Small air gripper, right-hand finger: 120 a year. It picks parts of 3 to 8 mm out of a crowded tray 28 deep, without the jaw touching the rim. Zero is the jaw's shoulder, and sideways distances count from the middle of the grip. Below the shoulder the jaw has a flat lug 7.5 high, from 4.5 to 12.5 sideways, with one M3 thread 3.75 down and 8.5 out; the finger lies against it, and 6 mm of depth is free for finger and screw head. With the gripper open, the gripping face stands 5 from the middle, 35.5 below the shoulder at its end; it closes by 4 against an upright 2 mm pin on the other jaw. The force is 27 N at the tip. The finger mustn't swing on its single screw, and it mustn't rust or mark parts.

The outline does all the work, so the finger is cut by laser from 3 mm stainless sheet and used on edge, with the gripping force in the plane of the sheet. Nothing is bent or milled. But the laser leaves a burr, sharp edges and fine ridges on the gripping face, which would mark parts. So after cutting, the burr is taken off all round, the face is rubbed smooth with fine abrasive paper, and its two sides and lower end are rounded by 0.3 mm. That leaves 2.4 of its 3 mm flat. Its upper end is only a blunt bend, and lies above the tallest part.

One screw can't stop it from swinging, so its square top, 7 mm wide, butts against the jaw's shoulder. The tip's 27 N acts 31.75 mm below the screw, and the shoulder answers with 27 x 31.75 / 3.5 = 245 N at the outer corner.

Below the lug 28 mm of finger is left, the tray's full depth. So it picks with its tip 1 mm off the floor, and the jaw clears the rim by as much. The shank is 3.2 wide and runs down the outer side, then cranks in to a tip 2 mm wide, which slips between neighbouring parts. The shank's top is the weakest place: 27 x 25 / (3 x 3.2² / 6) = 132 MPa, below the steel's yield of about 205.

The model, in OpenSCAD:

```openscad
// Finger, cranked. It stands on edge, and butts against the jaw's shoulder.
//
// z = 0 is the top of the gripper's body, so the shoulder lies at z = -37.5; y counts sideways from the middle of the grip.

$fn = 96;
eps = 0.01;

CLEAR = 3.4;  // M3
GRIPPER_H = 30;
GRIPPER_RAIL_H = 5;
JAW_X = 8.5;
JAW_H = 10;
TANG_H = 7.5;
FINGER_T = 3;
FINGER_L = 35.5;
FINGER_W = 7;
FINGER_TIP = 2;
FINGER_GAP = 10;  // the gap closes to 2
FINGER_SHANK = 3.2;  // the shank's width
knee = 19;  // from where to where below the shoulder it is cranked in
toe = 28;
FINGER_BEND = 3;  // radius of the crank's corners
FINGER_ROUND = 0.3;  // on the gripping face's edges; the face itself is rubbed smooth after laser cutting

JAW_LOW = -GRIPPER_H - GRIPPER_RAIL_H - JAW_H;
top = JAW_LOW + TANG_H;
inner = FINGER_GAP / 2;
outer = inner + FINGER_W;

function unit(v) = v / norm(v);

// The corner b between a and c, as an arc of radius r; sharp if r is 0.
function corner(a, b, c, r, steps = 16) =
    r == 0 ? [b] :
    let (
        u = unit(a - b),
        v = unit(c - b),
        half = acos(u * v) / 2,
        inward = unit(u + v),
        along = unit(v - u),
        centre = b + inward * r / sin(half)
    )
    [for (i = [0 : steps])
        let (t = (90 - half) * (2 * i / steps - 1))
        centre + r * (along * sin(t) - inward * cos(t))];

module rounded_polygon(points, radii) {
    n = len(points);
    polygon([for (i = [0 : n - 1])
        each corner(points[(i + n - 1) % n], points[i], points[(i + 1) % n], radii[i])]);
}

// Seen along x: y to the right, z up.
module side() {
    difference() {
        rounded_polygon(
            [
                [inner, top],
                [inner, JAW_LOW],
                [outer - FINGER_SHANK, JAW_LOW - 3],
                [outer - FINGER_SHANK, top - knee],
                [inner, top - toe],
                [inner, top - FINGER_L],
                [inner + FINGER_TIP, top - FINGER_L],
                [inner + FINGER_TIP + 0.5, top - toe - 1],
                [outer, top - knee - 1],
                [outer, top]
            ],
            [0, 0, FINGER_BEND, FINGER_BEND, 0, FINGER_ROUND, 0, FINGER_BEND, FINGER_BEND, 0]
        );
        translate([JAW_X, JAW_LOW + TANG_H / 2])
            circle(d = CLEAR);
    }
}

// Rounds the gripping face's edge at +x, and runs out through the slope above it.
module edge_cutter() {
    translate([FINGER_T / 2 - FINGER_ROUND, inner, top - FINGER_L - eps])
        linear_extrude(FINGER_L - toe + 1 + eps)
            difference() {
                translate([0, -eps])
                    square(FINGER_ROUND + eps);
                translate([0, FINGER_ROUND])
                    circle(FINGER_ROUND);
            }
}

difference() {
    rotate([90, 0, 90])
        linear_extrude(FINGER_T, center = true)
            side();

    // both sides; the upper end is blunt, and lies above the parts
    edge_cutter();
    mirror([1, 0, 0])
        edge_cutter();
}
```
